Two equal parallel links carry the scrubbing deck of a floor robot and keep it level as it rises and falls. Design one that serves in both places.

- Pivots 180 mm apart, on 10 mm pins. Each pin runs in two flanged bushes, 12 mm outside, with flanges 18 mm across and 1 mm thick.
- At both ends the link turns between plates 53 mm apart.
- Midway between the pivots, on their line, a 6 mm pin joins an actuator rod that comes from above. The rod's end is 20 mm across and reaches 10 mm below the pin. Separate lugs, welded into the upper link close beside the rod, support the pin.
- The second link runs parallel, its pivots 60 mm away vertically.
- Worst load: 1,500 N from the actuator if the deck jams.
- Constant spray of water and detergent.
- 3,000 a year.

With 1,500 N in the middle of a 180 mm span, the link bends under 1,500 × 180 / 4 = 67,500 N mm. I make it an upward-open channel: the rod reaches in from above, and both flanges carry bushes.

It is laser-cut and bent from 3.04 mm stainless 304, which needs no paint in the spray. Outside it is 50 mm wide; with two 1 mm bush flanges that leaves 1 mm of total play between the plates. It is 32 mm high, with its underside 19 mm below the pivot line, so the rod's end clears the web by 6 mm. At the 6.2 mm middle holes the section modulus is about 1,290 mm³, which gives 52 MPa.

The 12 mm bush seats are drilled and reamed in line after bending, because bending would shift holes cut in the flat. The ends run 14 mm past the pivots, and their upper corners are rounded to 8 mm.

The model, in build123d:

```python
"""Deck link. A channel; its chassis pivot is the origin."""

from math import hypot
from build123d import *

SHEET = 3.04
LINK_L = 180
LINK_W = 50
LINK_PIN_H = 19
BUSH_D = 12


def rear_plane(y):
    """Seen from behind: x to the right, y up, the normal toward the rear."""
    return Plane.XZ.offset(-y)


def outline(corners):
    """A face through corners (x, y) or (x, y, radius)."""
    if sum(a[0] * b[1] - a[1] * b[0] for a, b in zip(corners, [*corners[1:], corners[0]])) < 0:
        corners = corners[::-1]
    with BuildSketch() as sketch:
        Polygon(*[c[:2] for c in corners], align=None)
        for radius in dict.fromkeys(c[2] for c in corners if len(c) > 2):
            vertices = sketch.vertices()
            fillet([min(vertices, key=lambda v: hypot(v.X - x, v.Y - y)) for x, y, *r in corners if r == [radius]], radius)
    return sketch.sketch


def bent(points, thickness, radius=None):
    """Section of a bent sheet whose middle line runs through the points."""
    points, radius = [Vector(p) for p in points], radius or thickness
    runs = [(b - a).normalized() for a, b in zip(points, points[1:])]
    sides = {1: [], -1: []}
    for p, a, b in zip(points, [runs[0], *runs], [*runs, runs[-1]]):
        mitre = Vector(-a.Y - b.Y, a.X + b.X) * (thickness / 2 / (1 + a.dot(b)))
        turn = a.cross(b).Z
        for side, corners in sides.items():
            q = p + mitre * side
            corners.append((q.X, q.Y) if abs(turn) < 1e-9 else (q.X, q.Y, radius + thickness * (turn * side < 0)))
    return outline(sides[1] + sides[-1][::-1])


side, web = (LINK_W - SHEET) / 2, SHEET / 2 - LINK_PIN_H
with BuildPart() as link:
    with BuildSketch(rear_plane(14)):
        add(bent([(-side, 13), (-side, web), (side, web), (side, 13)], SHEET, 4))
    extrude(amount=LINK_L + 28)
    fillet(link.edges().filter_by(Axis.X).group_by(Axis.Z)[-1], 8)
    with BuildSketch(Plane.YZ):
        with Locations((0, 0), (-LINK_L, 0)):
            Circle(BUSH_D / 2)
        with Locations((-LINK_L / 2, 0)):
            Circle(3.1)
    extrude(amount=LINK_W, both=True, mode=Mode.SUBTRACT)

result = link.part
```
